Please design the short pipe that takes liquid refrigerant from a condenser's last tube down to the filter drier. Both are fixed to the same partition, so nothing moves.

The datum is the mouth of the drier's port, which opens upward with a 6.45 mm bore. The condenser's tube opens to the left, with its mouth 24.5 mm to the right, 33.6 mm back and 45.3 mm up. Its bore is 6.44 mm and its end is plain. Both joints are torch-brazed with a 6 mm lap.

A sensor pocket, 7 mm across and 25 mm long, is brazed upright along the pipe near the drier, on its right-hand side. It reads the condenser's outlet, so it needs contact over its whole length. A charging pipe of 6.35 mm rises 9 mm to the left of the port, and the case's back panel is 44.7 mm behind it.

Liquid must drain to the drier without a trap. Pressure reaches 26 bar, in outdoor air from -40 to 55 °C. Volume: 2,000 a year.

Copper tube of 6.35 x 0.5 mm enters the drier's port and the condenser's plain tube alike, each with about 0.1 mm of play for braze. No adapter or belled end is needed. At 26 bar its wall sees 2.6 x 6.35 / (2 x 0.5) = 16.5 MPa, which soft copper takes easily.

Two bends of 12 mm radius make the route. From the condenser the pipe comes out level to the left, turns forward at the same height, then drops straight into the drier. No part of it rises in the direction of flow, so no liquid is trapped.

The order of the bends matters for the sensor. With all the height in one upright leg, 33 mm of straight tube stands above the drier's mouth, and the 25 mm pocket lies against it from end to end. A sloping route would have left less.

Nothing here moves, so the pipe has no loop and stays short.

The part in CadQuery (millimetres):

```python
"""Liquid line.

The origin is that of the whole unit: the mouth of the drier's port lies at (-185.5, 119.8, 390).
x points to the right, y to the back and z up.
"""

import math
import cadquery as cq

T = 1  # the condenser's end plate, from which its tubes stand out
BACK = 164.5
CONDENSER_BACK = BACK - 2
TUBE_PITCH = 21
ROW_PITCH = TUBE_PITCH * math.sin(math.radians(60))
COIL_DEPTH = 2 * ROW_PITCH
COIL_X = -153
CONDENSER_Y, CONDENSER_Z, CONDENSER_TUBES = CONDENSER_BACK - COIL_DEPTH, 430, 14
TUBE_PROUD = 7
SOCKET = 6  # lap of a brazed joint
TUBE_END = COIL_X - T - TUBE_PROUD
LINE_D, LINE_WALL, LINE_BEND = 6.35, 0.5, 12  # 1/4 inch, which enters an expanded hairpin
DRIER_X = -190
DRIER_Y = 119.8
DRIER_Z = 305
DRIER_L = 85
DRIER_PORTS = 9


def tube_rows(count, low_row):
    """The tubes of the front and the rear row, from the fin's lower front corner."""
    return [[((row + 0.5) * ROW_PITCH, (k + (0.25 if row == low_row else 0.75)) * TUBE_PITCH) for k in range(count)] for row in (0, 1)]


CONDENSER_ROWS = tube_rows(CONDENSER_TUBES, 1)
CONDENSER_CIRCUIT = sorted(CONDENSER_ROWS[0] + CONDENSER_ROWS[1], key=lambda tube: -tube[1])
CONDENSER_ENDS = [cq.Vector(TUBE_END, CONDENSER_Y + y, CONDENSER_Z + z) for y, z in CONDENSER_CIRCUIT]


def bent_tube(points, d, wall, radius):
    path = cq.Wire.makePolygon([cq.Vector(*p) for p in points]).fillet(radius)
    return (
        cq.Workplane("XY", origin=points[0])
        .circle(d / 2)
        .circle(d / 2 - wall)
        .sweep(cq.Workplane(obj=path))
    )


def into(end, x, lap=SOCKET):
    """The last corner and the end of a line that goes to this tube of a coil."""
    return [(x, end.y, end.z), (TUBE_END + lap, end.y, end.z)]


LIQUID_X = DRIER_X + DRIER_PORTS / 2
LIQUID_PATH = [(LIQUID_X, DRIER_Y, DRIER_Z + DRIER_L - SOCKET), (LIQUID_X, DRIER_Y, CONDENSER_ENDS[-1].z), *into(CONDENSER_ENDS[-1], LIQUID_X)]

result = bent_tube(LIQUID_PATH, LINE_D, LINE_WALL, LINE_BEND)
```
